Until a patch cord is fitted, each LC port of a fibre cassette needs a cover that keeps dust off the ferrule and comes out with two fingers. Taking the port's mouth and axis as datum, the port is 4.82 mm wide there and narrows to 4.6 mm at its floor, 12.25 mm in; a keyway about 2.8 mm wide rises to 5.0 mm above the axis, and a central tube, 2.97 mm in diameter, ends 9.3 mm inside. The port's lower side lies half its width below the axis, its upper side at least as far above. The next port is 6.25 mm away and may hold a cover too. It must stay put in handling, indoors at −10 to +60 °C, and 240,000 are used a year.

A friction fit in a drafted port needs some spring, so two 0.7 mm leaves bow outward and press on the port's sides. They measure 5.14 mm over the bows, where the port is about 4.75 mm wide, so each bends 0.2 mm. Taken as a beam fixed at both ends, a leaf presses with about 12 N, which gives a pull of roughly 5 N when new. PP allows this flexing at low cost, but it relaxes, so the grip will fall.

The leaves carry a 3.05 mm cup that caps the central tube by 1.7 mm. A 1 mm collar, 5.4 × 8.0 mm, covers the mouth and keyway and leaves 0.85 mm to the next plug. A fin enters the keyway.

The waisted grip stands 8 mm out. The mould parts through the middle of leaves and grip, and a slide forms the cup.

The part in OpenSCAD (millimetres):

```openscad
// Dust plug. For an LC port: the collar shuts the mouth; two bowed leaves, which point up from it,
// press on the port's sides and carry a cup that caps the sleeve holder.

$fn = 96;
eps = 0.01;

DRAFT = 1;
PORT = 4.6;
KEY_TOP = 4.9;
PLUG_W = 5.4; PLUG_OUT = 8; WAIST_W = 4; WAIST_R = 7;
COLLAR_T = 1; GRIP_T = 1.6;
BODY_W = 4.5; BODY_L = 11; CUP_D = 3.05; CUP_L = 2; CUP_FLOOR = 0.8; FIN_T = 1; FIN_L = 3;
LEAF_T = 0.7; BOW = 0.32; BOW_FLAT = 0.8;  // the leaves are bowed 0.2 further than the port is wide, each side

x = BODY_W / 2;
span = BODY_L - CUP_L - CUP_FLOOR;
leaf = [[x, 0], [x + BOW, (span - BOW_FLAT) / 2], [x + BOW, (span + BOW_FLAT) / 2], [x, span]];
half = concat([for (i = [len(leaf) - 1 : -1 : 0]) leaf[i] - [LEAF_T, 0]], leaf, [[x, BODY_L]]);

module plug() {
    difference() {
        rotate([90, 0, 0])
            linear_extrude(BODY_W, center = true)
                polygon(concat(half, [for (i = [len(half) - 1 : -1 : 0]) [-half[i][0], half[i][1]]]));
        translate([0, 0, BODY_L - CUP_L])
            cylinder(d = CUP_D, h = CUP_L + eps);
    }
}

// a fin fills the mouth from its floor to the keyway's roof
module fin() {
    rotate([90, 0, 90])
        linear_extrude(FIN_T, center = true)
            polygon([[-PORT / 2, 0], [KEY_TOP, 0], [KEY_TOP, FIN_L - 1], [KEY_TOP - 1, FIN_L], [-x, FIN_L]]);
}

// the collar also covers the keyway
module collar() {
    translate([0, 0, -COLLAR_T])
        linear_extrude(COLLAR_T)
            offset(r = 0.5)
                offset(delta = -0.5)
                    translate([-PLUG_W / 2, -PLUG_W / 2])
                        square([PLUG_W, PLUG_W / 2 + KEY_TOP + 0.4]);
}

module grip() {
    r = 0.5;
    h = PLUG_OUT - COLLAR_T;
    hull()
        for (i = [-1, 1], j = [-1, 1])
            translate([i * ((PLUG_W - 0.2) / 2 - r), j * (GRIP_T / 2 - r), -PLUG_OUT])
                cylinder(r1 = r - h * tan(DRAFT), r2 = r, h = h);
}

// the grip's waist
module waist() {
    for (side = [-1, 1])
        translate([side * (WAIST_W / 2 + WAIST_R), 0, -(COLLAR_T + PLUG_OUT) / 2])
            rotate([90, 0, 0])
                cylinder(r = WAIST_R, h = 2 * GRIP_T, center = true, $fn = 360);
}

difference() {
    union() {
        plug();
        fin();
        collar();
        grip();
    }
    waist();
}
```
